- Covers three AA cells on a toy robot's back. Only a tool may open it, and its screw must stay with it.
- Datum: middle of the battery pack's lower edge; x across, y rearward from the body's seam, z up; mm.
- Pack rim at y = 25: 49.6 wide, open from z = 0 to 57.6.
- Cells: 14.5 across at most, upright at x = -15, 0, 15, axes at y = 23.3. Contacts reach y = 29.
- Two slots in the pack's top wall, z = 57.6 to 59.4: x = ±7.5, 5.6 wide, y = 29.5 to 31.2.
- Screw boss, 6.8 across, ends at (14.5, 23.6, -4.2). Screw: thread 2.3 x 5, neck 1.5 x 7, with a 4 mm clip, 0.4 thick, fitted last.
- In a fall it holds back 69 g of cells.
- Needed: 200,000 a year.

The door must clear cells whose backs reach y = 30.55. Its inner face lies at 31 and, with 1.6 mm of wall, its outside at 32.6. It is an ABS moulding, a shallow tray that draws along y.

Two tabs, 5 mm wide and 1.3 mm thick, hook into the top slots, so one screw at the bottom is enough. Each tab ends a 1.1 mm rib that runs down between two cells, where there is room, and stiffens the flat back.

The screw sits in an ear below the tray. The ear's floor is 1.4 mm thick. With the clip and the thread that makes 1.4 + 0.4 + 5 = 6.8 mm, less than the 7 mm neck, so the thread comes fully out of its boss and still stays in the door. A pocket under the floor takes the withdrawn thread, and is open at the bottom so the clip can slide on. Three shallow grooves give a thumb some grip.

The model, in CadQuery:

```python
"""Battery door. Here z = 0 lies 57.8 mm below the brief's datum; x and y are the same."""

import cadquery as cq

WALL = 1.6
RIB_DRAFT = 0.6  # degrees, on the tray's upper and lower edges and on the ear; the low ribs are straight
SHUT_DRAFT = 4  # degrees, on the edges of openings, where the mould's halves shut on each other
RIB = 1.1
RUN_PLAY = 0.3
CLEAR_D = 2.6
CELL_PITCH = 15
PACK_W, PACK_BOTTOM, PACK_TOP = 49.6, 57.8, 117.2
PACK_SEAM_Y, PACK_Y, PACK_R = 25, 32.6, 7.5
BAY_FLOOR_Y = 16
BAY_TOP = PACK_TOP - 2
CONTACT_H = 13
DOOR_TABS, DOOR_TAB_W, DOOR_TAB_L, DOOR_TAB_T = (CELL_PITCH / 2, -CELL_PITCH / 2), 5, 1.7, 1.3
DOOR_SCREW = (14.5, 23.6, 53.6)
DOOR_EAR_W = 7.6
DOOR_EAR_T = 1.4
DOOR_NECK_L = 7
CLIP_D = 4
DOOR_SEAT_Y = DOOR_SCREW[1] + DOOR_NECK_L


def pack(inset=0):
    """The battery pack on the back as seen from above."""
    return (
        cq.Workplane("XY", origin=(0, -20, 40))
        .box(PACK_W - 2 * inset, PACK_Y - inset + 20, 85, centered=(True, False, False))
        .edges("|Z")
        .fillet(PACK_R - inset)
    )


def slab(bottom, top, start):
    """A wide slab from y = start to beyond the pack's back, with drafted upper and lower edges."""
    return (
        cq.Workplane("XZ", origin=(0, start, (bottom + top) / 2))
        .rect(80, top - bottom)
        .extrude(start - 34, taper=RIB_DRAFT)
    )


def door_room(inset):
    return slab(PACK_BOTTOM + inset, 125, PACK_SEAM_Y - 1).intersect(pack(inset))


def ear(top):
    """The ear's outline in the front view, round below and flat at z = top."""
    x, _, z = DOOR_SCREW
    r = DOOR_EAR_W / 2
    return (
        cq.Workplane("XZ", origin=(0, PACK_SEAM_Y, 0))
        .moveTo(x - r, top)
        .lineTo(x - r, z)
        .threePointArc((x, z - r), (x + r, z))
        .lineTo(x + r, top)
        .close()
    )


def clip_pocket():
    """Under the door's ear: the screw's thread draws back into it, and the clip goes in from below."""
    x, y, z = DOOR_SCREW
    start, stop = y - 0.5, DOOR_SEAT_Y - DOOR_EAR_T
    width = CLIP_D + 1.2
    return (
        cq.Workplane("XZ", origin=(x, start, z + (1.3 - DOOR_EAR_W) / 2))
        .slot2D(DOOR_EAR_W + 1.3 + width, width, 90)
        .extrude(start - stop, taper=SHUT_DRAFT)
    )


x, y, z = DOOR_SCREW
top = BAY_TOP + 0.05

door = slab(PACK_BOTTOM, top, PACK_SEAM_Y).intersect(pack()).cut(door_room(WALL))

door = (
    door.union(ear(PACK_BOTTOM + WALL / 2).extrude(PACK_SEAM_Y - DOOR_SEAT_Y, taper=RIB_DRAFT))
    .union(ear(PACK_BOTTOM - 0.5).extrude(PACK_SEAM_Y - y))
    .cut(clip_pocket())
    .copyWorkplane(cq.Workplane("ZX", origin=(x, DOOR_SEAT_Y, z)))
    .cskHole(CLEAR_D, CLEAR_D + 2 * 0.3, 90)
)

rib_y = BAY_FLOOR_Y + CONTACT_H + RUN_PLAY
for at in DOOR_TABS:  # each tab ends a rib that stiffens the door
    tab = cq.Workplane("XY", origin=(at, PACK_Y - WALL - DOOR_TAB_T, top - WALL)).box(
        DOOR_TAB_W, DOOR_TAB_T, WALL + DOOR_TAB_L, centered=(True, False, False)
    )
    rib = cq.Workplane("XY", origin=(at, rib_y, PACK_BOTTOM + 1)).box(
        RIB, PACK_Y - 1 - rib_y, top - PACK_BOTTOM - 1, centered=(True, False, False)
    )
    door = door.union(tab).union(rib)

# thumb grip
grip = (
    cq.Workplane("XZ", origin=(0, PACK_Y, 0))
    .pushPoints([(0, PACK_BOTTOM + 8 + 3 * k) for k in range(3)])
    .slot2D(14 + 1.2, 1.2)
    .extrude(0.4)
)
door = door.cut(grip)

result = door
```
